The longer part of an overhead robot track's beam: 5,450 mm, welded at its right end to a 3,650 mm remainder. Datum: left end, beam axis.

- Columns at 500 and 4,500 mm, bolted 150 mm below the axis: M12, rows ±125 mm, eight a row, 75 mm apart.
- Guide rails, 50 × 20, on both sides: backs 149.5 mm from the axis, lower edges 57 mm above it, M8 every 150 mm, but 175 mm across each rail joint.
- Racks on top from 50 mm on: undersides 149.5 mm above the axis, backs 42 mm off centre, M8 every 125 mm, 8 mm pins.
- End-stop blocks on top: M12, 14 and 36 mm from the end, ±95 mm.
- Below: six cable-trough arms, M10, and an earth strap, M8. On top: a sensor flag, M5.
- Load: 620 kg moving over 4 m spans, of which the robot twists the beam with 3.2 kN m. Sag with own weight: at most 0.5 mm.
- The whole beam with rails and racks: at most 1.5 t.
- 120 a year.

Twisting rules out open sections, so I use a square hollow section, 300 × 300 × 12, in S235. The torque gives only 3.2 × 10⁶ / (2 × 288² × 9) = 2.1 MPa of shear, even where the seats leave 9 mm of wall. The moving load bends a 4 m span by about 0.22 mm and own weight by about 0.13 mm, inside the limit. The 12 mm wall gives an M12 screw one diameter of thread, so nothing needs nuts inside the tube. The finished beam weighs about 1.2 t.

A rolled tube is neither flat nor straight enough for rails. After the two lengths are welded, the beam is therefore straightened, and seats 3 mm deep are milled along both sides and the top, which leaves 9 mm of wall for the M8 threads. Seats of 0.5 mm could miss the steel by 1.9 mm: straightening takes out the bow but not the hollow of a side, which the usual tolerance of 0.8% lets reach 2.4 mm. The rails' backs and the racks' undersides thus lie 147 mm from the axis, not 149.5 mm as in the brief. I ask the rails' designer for rails 22.5 mm thick instead of 20 mm, so that their running faces stay in place, and the drive's designer to allow for racks 2.5 mm lower, which the pinion meets over 32 mm of their width instead of 34.5 mm. Each seat ends in a shoulder: the rails stand on theirs and the racks lean against theirs, which lines them up without measuring every length. The rails' upper edges, 107 mm above the axis, stay on the flat, which ends at 125 mm where the 25 mm corner begins.

The model, in FreeCAD:

```python
"""Left beam."""

import FreeCAD as App
import Part
from FreeCAD import Vector

PITCH = 4000  # column to column
BEAM = 300  # square hollow section
BEAM_WALL = 12  # wall
BEAM_R = 25
BEAM_FROM, BEAM_TO = -500, 8600
BEAM_SEAM = 4950  # butt weld between two columns, ground flush: the saw takes 6000
SEAT = 3  # seats of rails and racks, milled with a shoulder into the straightened beam after welding; a side may be 2.4 hollow
HEAD_ROWS = 125  # column bolts: rows to each side of the beam's middle
HEAD_HOLES = tuple(75 * k + 37.5 for k in range(-4, 4))
RAIL_L = 2275
RAIL_H = 50
RAIL_PITCH, RAIL_SCREWS = 150, 15  # on each length, about its middle
RAIL_Z = 82  # rail's middle over the beam's axis
RAIL_ROW = 7
RAIL_COUNT = 4
RACK_L = 1000
RACK_PITCH = 125
RACK_COUNT = 9
RACK_FROM = -450
RACK_BACK = 42  # the rack's back from the beam's middle
RACK_ROW = 12
RACK_PIN = 8
RACK_PIN_X = 33.3
MODULE = 4
RACK_PITCHLINE = 35
STOP_Y = 95
TROUGH_L = 2275
TROUGH_FIRST, TROUGH_PITCH = 32.5, 65  # holes
ARM_HOLES = ((0, 2), (0, 23), (0, 31), (1, 16), (1, 24), (2, 9), (2, 17), (3, 2), (3, 10), (3, 31))  # trough, hole that the arm holds
ARM_X = tuple(BEAM_FROM + TROUGH_L * k + TROUGH_FIRST + TROUGH_PITCH * n for k, n in ARM_HOLES)
RAIL_ROWS = [RAIL_L / 2 + RAIL_PITCH * (k - (RAIL_SCREWS - 1) / 2) for k in range(RAIL_SCREWS)]
RAIL_HOLES = [BEAM_FROM + RAIL_L * k + x for k in range(RAIL_COUNT) for x in RAIL_ROWS]
RACK_HOLES = [RACK_FROM + RACK_PITCH * (k + 0.5) for k in range(RACK_COUNT * RACK_L // RACK_PITCH)]
RACK_PINS = [RACK_FROM + RACK_L * k + x for k in range(RACK_COUNT) for x in (RACK_PIN_X, RACK_L - RACK_PIN_X)]
RACK_HOLE_Y = RACK_BACK - RACK_ROW
STOP_HOLES = (14, 36)  # from the block's outer end
TARGET_X = -250
TARGET_Y = -55
ARM_Y, ARM_GAP = 110, 18
EARTH_X = BEAM_FROM + TROUGH_L + TROUGH_FIRST + 27 * TROUGH_PITCH  # earth strap from the beam to the trough, beside a column


def beam_holes():
    """Tapped holes of the whole beam: (x, y, z), the way in, diameter."""
    h = BEAM / 2
    out = [((x, side * h, RAIL_Z + RAIL_ROW), (0, -side, 0), 8) for x in RAIL_HOLES for side in (1, -1)]
    out += [((x, RACK_HOLE_Y, h), (0, 0, -1), 8) for x in RACK_HOLES] + [((EARTH_X, ARM_Y, -h), (0, 0, 1), 8)]
    out += [((PITCH * k + x, y, -h), (0, 0, 1), 12) for k in range(3) for x in HEAD_HOLES for y in (-HEAD_ROWS, HEAD_ROWS)]
    out += [((x + dx, y, -h), (0, 0, 1), 10) for x in ARM_X for dx in (-ARM_GAP, ARM_GAP) for y in (-ARM_Y, ARM_Y)]
    out += [((x, y, h), (0, 0, -1), 12) for s in STOP_HOLES for x in (BEAM_FROM + s, BEAM_TO - s) for y in (-STOP_Y, STOP_Y)]
    return out + [((TARGET_X + dx, TARGET_Y, h), (0, 0, -1), 5) for dx in (-20, 20)]


SEATS = [*((side, RAIL_Z - RAIL_H / 2, RAIL_Z + RAIL_H / 2 + 1) for side in (1, -1)), (0, RACK_BACK - RACK_PITCHLINE - MODULE - 1, RACK_BACK)]  # side of the beam, and from where to where across it: the rails stand on a shoulder, the racks lean on one


def rounded_bar(length, size, radius):
    """A square bar along x with rounded long edges."""
    bar = Part.makeBox(length, size, size, Vector(0, -size / 2, -size / 2))
    return bar.makeFillet(radius, [e for e in bar.Edges if e.BoundBox.XLength > length / 2])


def beam_part(start, end):
    """A length of the beam; its origin lies on the beam's axis at its own left end."""
    length = end - start
    beam = rounded_bar(length, BEAM, BEAM_R).cut(rounded_bar(length, BEAM - 2 * BEAM_WALL, BEAM_R - BEAM_WALL))
    for side, low, high in SEATS:
        if side:
            seat = Part.makeBox(length, 2 * SEAT, high - low, Vector(0, side * BEAM / 2 - SEAT, low))
        else:
            seat = Part.makeBox(length, high - low, 2 * SEAT, Vector(0, low, BEAM / 2 - SEAT))
        beam = beam.cut(seat)
    holes = beam_holes() + [((x, RACK_HOLE_Y, BEAM / 2), (0, 0, -1), RACK_PIN) for x in RACK_PINS]
    depth = BEAM_WALL + 1
    drills = []
    for (x, y, z), way, size in holes:
        if start < x < end:
            axis = Vector(*way)
            drills.append(Part.makeCylinder(size / 2, 2 * depth, Vector(x - start, y, z) - axis * depth, axis))
    return beam.cut(drills)


def make_beam_left():
    return beam_part(BEAM_FROM, BEAM_SEAM)


result = make_beam_left()
Part.show(result)
```
